At the bottom of each of a drone's three legs, a fitting joins the leg to its foot. Take the foot's axis as zero and measure up the leg. The leg is a 30 mm drawn tube, up to 30.1, whose end stands at 19 mm and which has a 3.4 mm cross hole at 25 mm, square to the foot. The foot is a soft foam roll, 32 mm across, on a 12 mm tube that crosses the leg's axis at zero. Its top is a flat saddle at 17 mm, about 30 mm across, with a 17.5 mm hole that runs down to -9 mm. The leg leans 20 degrees from upright, and a hard landing puts 253 N straight up into the foot. It lands on wet grass and grit. Yearly need: 360.

The fitting is round about the leg's axis, so it is turned from 6061-T6, cross-drilled and anodised against wet ground.

The upper end is a cup, 33 mm outside and 30.2 inside. Its 12 mm depth takes the leg, which is glued in and held by an M3 bolt through a 3.4 mm hole at 25 mm. A 2 mm floor carries the tube's end, so landing loads don't hang on the glue or the bolt. The floor's underside rests on the foam saddle.

Below it an 18 mm spigot fills the foot's 17.5 mm hole, and the foam grips it. A 12.1 mm cross hole at zero takes the foot's tube with room for adhesive. The spigot is bored to 14 mm to save weight. At the cross hole about 45 mm² of metal is left. The load along the leg is 253 x cos 20° = 238 N, which is about 5 MPa there.

CAD program (FreeCAD, mm):

```python
"""Foot socket."""

import FreeCAD as App
import Part
from FreeCAD import Vector

CLEAR = {2: 2.4, 2.5: 2.9, 3: 3.4, 4: 4.5}  # ISO 273 medium
LEAD_IN = 0.5  # chamfer at the mouth of a bore or the end of a spigot
BOND = 0.1  # play of a bonded seat, on the diameter
TUBE_PLAY = 0.2  # of a bore on drawn tube, which may be 0.1 over its size
TUBE_D = 30
TUBE_BORE = TUBE_D + TUBE_PLAY
SADDLE_H = 17
FOOT_TUBE_D = 12
CUP_D, CUP_H, CUP_FLOOR, SPIGOT_D, SPIGOT_BORE, SPIGOT_END = 33, 14, 2, 18, 14, -9
FOOT_BOLT_Z = SADDLE_H + (CUP_FLOOR + CUP_H) / 2


def half_section(*points):
    """The face of a turned piece, from (radius, z) points."""
    corners = [Vector(r, 0, z) for r, z in points]
    return Part.Face(Part.makePolygon(corners + corners[:1]))


bore, top = TUBE_BORE / 2, SADDLE_H + CUP_H
socket = half_section(
    (SPIGOT_BORE / 2, SPIGOT_END), (SPIGOT_D / 2 - LEAD_IN, SPIGOT_END), (SPIGOT_D / 2, SPIGOT_END + LEAD_IN), (SPIGOT_D / 2, SADDLE_H), (CUP_D / 2, SADDLE_H),
    (CUP_D / 2, top - 0.3), (CUP_D / 2 - 0.3, top), (bore + LEAD_IN, top), (bore, top - LEAD_IN), (bore, SADDLE_H + CUP_FLOOR), (SPIGOT_BORE / 2, SADDLE_H + CUP_FLOOR),
).revolve(Vector(0, 0, 0), Vector(0, 0, 1), 360)
foot_tube = Part.makeCylinder((FOOT_TUBE_D + BOND) / 2, 2 * CUP_D, Vector(0, -CUP_D, 0), Vector(0, 1, 0))
foot_bolt = Part.makeCylinder(CLEAR[3] / 2, 2 * CUP_D, Vector(-CUP_D, 0, FOOT_BOLT_Z), Vector(1, 0, 0))

result = socket.cut(foot_tube).cut(foot_bolt)
Part.show(result)
```
